A rocking arm carries the stylus of a roughness tester. This part is the arm's only pivot, and any play or friction in it would show up in the reading. Distances are along the arm from the pivot's centre.

- The stylus is 37 mm ahead. It follows the surface 0.1 mm up and down; stops end the swing at 0.95 degrees each way.
- It presses on the work with at most 4 mN, which the pivot's stiffness should change little over those 0.1 mm. A spring 12.5 mm ahead supplies the force, about 12 mN.
- Ahead of the pivot, a fixed seat and a clamp, both 3.4 mm wide, grip the part from 5.6 to 0.5 mm. An M1.6 screw at 2.3 mm and a 0.8 mm dowel at 4.6 mm pass through. The arm is aimed sideways before the screw is tightened.
- Behind it, the arm's flat top is free from 0.5 to 6 mm.
- 5 to 40 °C; 1,200 a year.

A bending leaf has neither play nor friction, so the question is how thin it must be. Between clamp and arm, 1 mm is free to bend. I chose beryllium copper 0.05 mm thick and 3.4 mm wide, as wide as the clamp.

Its bending stiffness is 128,000 x 3.4 x 0.05³/12 = 4.5 N mm². A tip movement of 0.1 mm turns it 0.1/37 = 0.0027 rad, which adds 4.5 x 0.0027/37 = 0.00033 N, or 0.33 mN. At 0.1 mm thick it would be eight times that, over half of the permitted 4 mN.

At the stops, 0.0166 rad, the stress is 128,000 x 0.05 x 0.0166/2 = 53 MPa, low for this spring alloy.

The leaf is laser cut flat. Holes of 1.8 mm for the screw and 0.9 mm for the dowel leave some play, so the arm can be aimed before clamping. The rear 3.5 mm is bonded to the arm and ends 2 mm short of the limit.

CAD program (OpenSCAD, mm):

```openscad
// Pivot leaf. The pivot's centre is at x = 18, and the stylus lies towards -x.

$fn = 96;

SMALL_CLEAR = 1.8;
BOND = 0.05;  // play round the dowel, a side
PIVOT_X = 18;
PIVOT_FREE = 1;
PIVOT_T = 0.05;
PIVOT_W = 3.4;
PIVOT_LAP = 3.5;
PIVOT_SEAT = [12.4, PIVOT_X - PIVOT_FREE / 2];
PIVOT_SCREW = 15.7;
PIVOT_PIN_X = 13.4;
PIVOT_PIN_D = 0.8;
CORNER_R = 0.5;

x = [PIVOT_SEAT[0], PIVOT_SEAT[1] + PIVOT_FREE + PIVOT_LAP];
thick = PIVOT_T;
holes = [[PIVOT_SCREW, 0]];
pins = [[PIVOT_PIN_X, 0]];

module blank() {
    offset(r = CORNER_R)
        offset(delta = -CORNER_R)
            translate([x[0], -PIVOT_W / 2])
                square([x[1] - x[0], PIVOT_W]);
}

linear_extrude(height = thick)
    difference() {
        blank();
        for (place = holes)
            translate(place)
                circle(d = SMALL_CLEAR);
        for (place = pins)
            translate(place)
                circle(r = PIVOT_PIN_D / 2 + BOND);
    }
```
